- Three of these hold up the top plate of a shore stand for a 53 kg buoy; 60 are needed a year.
- Heights are from the floor and radii from the stand's upright axis.
- Upper end: the flat underside of a 10 mm aluminium plate, at 737 mm. The leg's axis meets it at radius 192 mm.
- Lower end: the flat top of a 6 mm aluminium foot, at 6 mm. The axis meets it at radius 334 mm, where a 12 mm hole through the foot drains and vents the leg.
- At the top plate, there is room for a leg up to 40 mm across.
- Worst load on one leg: the buoy's full 520 N as it is set down, with a 100 N sideways push at the top.
- Used on quays, in salt spray.

The two ends give the angle: 142 mm outward over 731 mm of height is 11° from upright. Both faces are level, so the mitres are parallel and a saw makes the whole part from stock tube. The length along the axis is 731 / cos 11° = 745 mm.

I take 6061 aluminium, which welds to plate and foot and can be anodised with them.

For strength I let one leg take everything as a cantilever from its foot, with the weight 142 mm off to the side: 100 × 731 + 520 × 142 = 147,000 N mm. A 32 × 4 mm tube has a section modulus of 2,200 mm³, so it bends at 67 MPa, and the 520 N adds 1.5 MPa. Welded 6061 carries that.

A 2 mm wall would see about 110 MPa, roughly where 6061 yields beside a weld. It is also easily burnt through when it is welded to 10 mm plate.

The part in CadQuery (millimetres):

```python
"""Stand leg. The origin is where its axis meets the top of the foot; z runs up along the leg, and x points away from the stand's axis."""

import math
import cadquery as cq

STAND_H = 750  # floor to the top of the rubber pad that lies on the top plate
PAD_T = 3
RING_T = 10
LEG_D = 32
LEG_WALL = 4
LEG_SPLAY = 11
FOOT_T = 6
RING_Z = STAND_H - PAD_T - RING_T
LEG_L = (RING_Z - FOOT_T) / math.cos(math.radians(LEG_SPLAY))

# side view of the space between the level end faces, wider than the tube
drop = LEG_D * math.tan(math.radians(LEG_SPLAY))
between_ends = (
    cq.Workplane("XZ")
    .polyline(
        [
            (-LEG_D, drop),
            (LEG_D, -drop),
            (LEG_D, LEG_L - drop),
            (-LEG_D, LEG_L + drop),
        ]
    )
    .close()
    .extrude(LEG_D, both=True)
)

leg = (
    cq.Workplane("XY")
    .workplane(offset=-LEG_D)
    .circle(LEG_D / 2)
    .circle(LEG_D / 2 - LEG_WALL)
    .extrude(LEG_L + 2 * LEG_D)
    .intersect(between_ends)
)

result = leg
```
